A small toy gearbox has three planetary stages in a row, and the same fixed outer gear must serve them all.

Datum: the stage's axis, with z = 0 at its output end. Stages repeat every 4.7 mm.
- Planets are acetal, module 0.5, 3 mm wide, between z = -1.5 and -4.5. Two stages have 12-tooth planets on a 7.5 mm radius; the other has 15-tooth planets on 6.75 mm. They are dropped in from the -z end.
- A carrier disc, 19.2 mm across, turns inside from z = 0 to -1.3.
- The housing's bore is 25.3 mm at its tightest, with two opposite grooves, 3.1 mm wide, that reach 13.6 mm from the axis. The gear slides in with its z = 0 end first.
- The last stage puts up to 88 N mm on it at stall.
- Greased; 60,000 a year.

Both planets lead to the same pitch radius: 7.5 + 3 = 6.75 + 3.75 = 10.5 mm. At module 0.5 that is 42 teeth, so one mould serves all three stages.

PA6 is tough and, being a different plastic, wears less against acetal planets than acetal would. The teeth are formed on the mould's core.

The ring is 4.7 mm thick, one full stage, so the three stack without spacers. It measures 25.1 mm outside and slides into the housing by hand. About 1.4 mm of wall stands behind the teeth. Their tips leave a 20.3 mm opening, which clears the carrier disc by over 0.5 mm a side.

Two keys, 3 mm wide and reaching 13.5 mm, hold it still. Each takes 88 / (2 x 13) = 3.4 N.

The teeth are chamfered at the -z end, so the planets find their way in. The outer edges at the other end have a 0.3 mm chamfer for the housing.

The model, in build123d:

```python
"""Ring gear. One to a stage, with a tooth on +x."""

import math
from build123d import *

DRAFT = 0.6
PLAY = 0.2
LEAD_IN = 0.3
MODULE, RING_TEETH = 0.5, 42
PLANET_W = 3
CARRIER_T = 1.3
STAGE = PLANET_W + CARRIER_T + 2 * PLAY
RING_D = 25.1
RING_KEY = (3, 13.5)
TOOTH_LEAD = 0.5
X = Vector(1, 0, 0)
Z = Vector(0, 0, 1)


def turned(*outline):
    """A solid of revolution about z, from its (r, z) outline."""
    with BuildPart() as body:
        with BuildSketch(Plane.XZ):
            Polygon(*outline, align=None)
        revolve(axis=Axis.Z)
    return body.part


def drafted(x0, x1, y0, y1, z0, z1, radius=0, draft=DRAFT):
    """A block that has these sides at z0 and narrows by the draft toward z1."""
    with BuildPart() as block:
        with BuildSketch(Plane(((x0 + x1) / 2, (y0 + y1) / 2, z0), x_dir=X, z_dir=Z * (z1 - z0))):
            if radius:
                RectangleRounded(abs(x1 - x0), abs(y1 - y0), radius)
            else:
                Rectangle(abs(x1 - x0), abs(y1 - y0))
        extrude(amount=abs(z1 - z0), taper=draft)
    return block.part


def post(diameter, z0, z1, draft=DRAFT):
    """A round boss that narrows by the draft from z0 toward z1."""
    return turned((0, z0), (diameter / 2, z0), (diameter / 2 - abs(z1 - z0) * math.tan(math.radians(draft)), z1), (0, z1))


def lead_in(diameter, z, way, size=LEAD_IN):
    """The chamfer at the mouth z of a hole that runs this way along z."""
    return turned((0, z), (diameter / 2 + size, z), (diameter / 2 - size, z + 2 * way * size), (0, z + 2 * way * size))


def gear_outline(teeth, module, backlash, addendum, dedendum):
    """Involute teeth of 20 degrees, each flank one arc, with a tooth on +x."""
    pitch, pressure = module * teeth / 2, math.radians(20)
    base = pitch * math.cos(pressure)
    radii = pitch - dedendum * module, pitch, pitch + addendum * module

    def half_angle(r):
        roll = math.acos(min(base / r, 1))
        return math.degrees((math.pi * module / 2 - backlash) / (2 * pitch) + math.tan(pressure) - pressure - math.tan(roll) + roll)

    edges = []
    for k in range(teeth):
        at = 360 * k / teeth
        rising, falling = [polar(r, at - half_angle(r)) for r in radii], [polar(r, at + half_angle(r)) for r in radii[::-1]]
        following = polar(radii[0], at + 360 / teeth - half_angle(radii[0]))
        edges += [Edge.make_three_point_arc(*rising), Edge.make_line(rising[-1], falling[0]), Edge.make_three_point_arc(*falling), Edge.make_line(falling[-1], following)]
    return Face(Wire(edges))


def keyed_disc(z0, z1):
    with BuildPart() as disc:
        add(post(RING_D, z0, z1))
        add(drafted(-RING_KEY[0] / 2, RING_KEY[0] / 2, -RING_KEY[1], RING_KEY[1], z0, z1))
        chamfer(disc.faces().sort_by(Axis.Z)[-1].edges(), LEAD_IN)
    return disc.part


with BuildPart() as ring:
    add(keyed_disc(-STAGE, 0))
    extrude(Rot(0, 0, 180 / RING_TEETH) * gear_outline(RING_TEETH, MODULE, -0.1, 1.15, 0.65), amount=-STAGE, mode=Mode.SUBTRACT)
    add(lead_in(MODULE * RING_TEETH, -STAGE, 1, TOOTH_LEAD), mode=Mode.SUBTRACT)

result = ring.part
```
